Fitters order spare sleeves for a machine's guide block by the size and serial number shown on its side. The piece that carries these numbers has to meet the following:

- It takes two printed lines of up to ten characters, each character 3 mm high and 2.5 mm wide with its spacing. The print is added later.
- It sits on a flat, black anodised aluminium wall. The free area is 254 mm long and 74 mm high.
- Greasy rags wipe over it, so it stands no more than 0.5 mm proud and has no corner that lifts easily.
- Grease, dust, splashed water and a wall at up to 80 °C must not loosen it.
- The wall may not be drilled.
- 300 a year, with changing numbers.

Ten characters take 25 mm. With 3 mm of margin at each end, the label is 31 mm long. Two 3 mm lines, a 2 mm gap and 2 mm above and below make it 12 mm high.

Self-adhesive polyester (PET) film needs no holes in the wall, and it withstands grease, water and 80 °C. At 0.2 mm thick it stays well under the 0.5 mm allowed. The corners are rounded to 2 mm, because a rag would catch and peel a sharp one.

The outline is cut by laser. For 300 small pieces a year this avoids a cutting die.

The model, in OpenSCAD:

```openscad
// Label.

$fn = 96;

LABEL_L = 31;
LABEL_W = 12;
LABEL_R = 2;
LABEL_T = 0.2;

module label() {
    linear_extrude(LABEL_T)
        offset(r = LABEL_R)
            square([LABEL_L - 2 * LABEL_R, LABEL_W - 2 * LABEL_R], center = true);
}

label();
```
